Copper fuse clips lose their grip as they warm. Each clip of this 250 A switch therefore gets a separate spring that squeezes its two leaves together.

- Datum: the underside of the clip's foot, at its centre.
- The leaves' outer faces are 10.1 mm apart at 35.5 mm up, with the clip empty and unsprung. Each has a countersunk seat there, 3.7 mm across.
- Lower down, each leaf has a 4 mm hole for holding the spring captive: 8.3 mm to the side, 15.4 mm up and 5.6 mm toward the fuse.
- The fuse's 6 mm blade spreads a gap formed at 4.9 mm.
- Push on each leaf: about 40 N empty, and 95 N with the fuse in.
- Fixing screws under the spring end 9.9 mm up.
- It goes on after the clip is bent, and must stay put when the fuse is drawn.
- Quantity: 60,000 a year.

An open ring of round wire can be threaded through both holes like a key ring, then swung up until its ends drop into the seats. It can't fall off when the fuse is out.

The four points set its size: a circle through them has a radius of 12.5 mm at the wire's centre. Its lowest point clears the screw ends by 1.3 mm. The ends reach 0.45 mm into their seats.

The wire is 2.8 mm thick, which passes the 4 mm holes with room to turn. With the fuse in, 95 N acts about 24 mm from the far side of the ring: 95 x 24 / 2.16 mm³ = 1,060 MPa, and somewhat more on the inside of the curve. That calls for spring steel. A wire former bends the ring further closed than it sits, which gives the push on an empty clip. Zinc flake protects it without the hydrogen that electroplating brings.

The model, in FreeCAD:

```python
"""Clip spring, drawn flat: zero is the ring's centre, not the clip's foot, and the gap faces +y, which points up in the clip."""

import FreeCAD as App
import Part
from FreeCAD import Vector
from math import asin, cos, degrees, radians, sin, tan

POST_T = 2.5
POST_W = 28
SHOULDER_Z = 10.5
SHOULDER_ANGLE = 42
# NH1 fuse, IEC 60269-2: blades 6 x 20, 135 over both, 18 in each clip
CLIP = {"root_gap": 5.8, "throat_gap": 4.9, "throat_z": 41, "flare_l": 10.5, "flare_angle": 10}
WIRE_D = 2.8
RING_R = 12.5
SEAT_Z = 35.5
RING_BITE = 0.45


def leaf_line(form):
    """Corners (x, z) of a leaf's middle line: foot, wall, shoulder, contact face and flare."""
    wall = (POST_W - POST_T) / 2
    root = (form["root_gap"] + POST_T) / 2
    throat = (form["throat_gap"] + POST_T) / 2
    throat_z, flare_l, flare = form["throat_z"], form["flare_l"], radians(form["flare_angle"])
    line = [(0, POST_T / 2), (wall, POST_T / 2), (wall, SHOULDER_Z), (root, SHOULDER_Z + (wall - root) / tan(radians(SHOULDER_ANGLE))), (throat, throat_z)]
    return line + [(throat + flare_l * sin(flare), throat_z + flare_l * cos(flare))] if flare_l else line


def on_leaf(form, height):
    """Point on the outer face of the right leaf."""
    root, throat = (Vector(x, 0, z) for x, z in leaf_line(form)[3:5])
    along = (throat - root).normalize()
    out = Vector(along.z, 0, -along.x)
    return throat - along * (form["throat_z"] - height) + out * (POST_T / 2)


def ring_end(form):
    """Half the angle over which a ring spring is open."""
    return degrees(asin((on_leaf(form, SEAT_Z).x - RING_BITE) / RING_R))


form = CLIP
end = ring_end(form)

circle = Part.Circle(Vector(RING_R, 0, 0), Vector(0, 1, 0), WIRE_D / 2)
section = Part.Face(Part.Wire(circle.toShape()))
section.rotate(Vector(0, 0, 0), Vector(0, 0, 1), 90 + end)
ring = section.revolve(Vector(0, 0, 0), Vector(0, 0, 1), 360 - 2 * end)

result = ring
Part.show(result)
```
